A tachometer's armature is wound as a unit and then slid onto the motor's shaft, behind a bearing. Your part is what it is built on.

Stations run rearward from the bearing's inner ring, which is 12.5 mm across and which the part butts against. The ground shaft is 7.90 mm. It has a 2 mm cross pin, 10 mm long, at 3.5 mm. At 33.5 mm a 5/16-24 nut clamps everything with 2.5 kN. The core has a bore of 12 mm and is 10 mm long, with its front face at 7 mm; the insulator before it leaves a recess 14.3 mm across and 1.65 mm deep against the core. The commutator has a bore of 11 mm and runs from 22.5 to 32 mm. Core and commutator must run true at 4,000 rpm. Yearly need: 3,000.

The sleeve passes the nut's 2.5 kN to the bearing and must fit the shaft closely, so it is steel. A free-cutting grade suits a part that is nearly all turning; phosphate guards it against rust.

The bore is 7.94 mm, which leaves 0.04 mm on the shaft. A press fit outside would squeeze that away, so the seats are 11.95 and 10.95 mm, 0.05 mm under the bores of core and commutator, and both are bonded. The wall is 2 mm, and 1.5 mm under the commutator. The smallest face, at the nut, has about 35 mm², so it sees 72 MPa.

A collar of 14 mm, from 5.5 to 7 mm, gives the core its stop and hides in the insulator's recess. A slot 2.1 mm wide and 4.8 mm deep across the front end drops over the cross pin. It reaches past the pin, so the sleeve seats on the bearing and not on the pin.

The model, in build123d:

```python
"""Tach sleeve. Stack and commutator slide on and are bonded, so the reamed bore keeps its size; the slot takes the shaft's cross pin."""

from collections import namedtuple
from build123d import *

Thread = namedtuple("Thread", "d pitch drill")
NUT_THREAD = Thread(7.94, 1.058, 6.9)  # 5/16-24 UNF
GLUE_GAP = 0.05
LEAD_IN = 0.5
EDGE = 0.3
KEY_D = 2
KEY_SLOT_W = 2.1
BEARING_W = 7
REAR_BEARING_Z = 87
Core = namedtuple("Core", "d slots tooth root shoulder neck opening sheets z skew head hub")
SHEET_T = 0.5
CORE_BORE = 12
TACH_CORE = Core(30, 11, 1.6, 9, 13.3, 14.1, 1.4, 20, 101, 0, 3.3, 5.5)
Commutator = namedtuple("Commutator", "d bore length copper gap hook z")
TACH_COMMUTATOR = Commutator(16, 11, 9.5, 0.9, 0.4, 1.4, TACH_CORE.z + TACH_CORE.sheets * SHEET_T + TACH_CORE.hub)
COLLAR_D = 14
COLLAR_L = 1.5
SLEEVE_L = 33.5
SLEEVE_KEY_AT = 3.5
SLEEVE_Z = REAR_BEARING_Z + BEARING_W
ON_FLOOR = (Align.CENTER, Align.CENTER, Align.MIN)


def section(points, rounds=()):
    """Half section of a round piece through (radius, z) points; rounds: (point's index, radius)."""
    with BuildSketch(Plane.XZ) as half:
        Polygon(*points, align=None)
        for k, radius in rounds:
            fillet(half.vertices().sort_by_distance((*points[k], 0))[0], radius)
    return half.sketch


CARRIER_D = CORE_BORE - GLUE_GAP  # under the core and its insulators


def stepped(start, steps):
    """(radius, z) along a stepped shaft; ends and shoulders have a lead-in, and a slight step is a cone."""
    points = [(steps[0][0] / 2 - EDGE, start), (steps[0][0] / 2, start + EDGE)]
    for (d, z), (following, _) in zip(steps, steps[1:]):
        a, b = d / 2, following / 2
        edge = min(EDGE, abs(b - a) / 3)
        if abs(b - a) < 0.2:
            points += [(a, z - LEAD_IN), (b, z)] if b > a else [(a, z), (b, z + LEAD_IN)]
        elif abs(b - a) < 0.4:
            points += [(a, z), (b, z)]
        else:
            points += [(a, z), (b - edge, z), (b, z + edge)] if b > a else [(a, z - edge), (a - edge, z), (b, z)]
    d, z = steps[-1]
    return points + [(d / 2, z - EDGE), (d / 2 - EDGE, z)]


SLEEVE_STEPS = [(CARRIER_D, TACH_CORE.z - COLLAR_L - SLEEVE_Z), (COLLAR_D, TACH_CORE.z - SLEEVE_Z), (CARRIER_D, TACH_COMMUTATOR.z - LEAD_IN - SLEEVE_Z), (TACH_COMMUTATOR.bore - GLUE_GAP, SLEEVE_L)]
SLEEVE_SLOT_L = SLEEVE_KEY_AT + KEY_D / 2 + EDGE

bore = NUT_THREAD.d / 2
with BuildPart() as sleeve:
    revolve(section([(bore, EDGE), (bore + EDGE, 0), *stepped(0, SLEEVE_STEPS), (bore, SLEEVE_L)]), Axis.Z)
    Box(COLLAR_D, KEY_SLOT_W, SLEEVE_SLOT_L, align=ON_FLOOR, mode=Mode.SUBTRACT)

result = sleeve.part
```
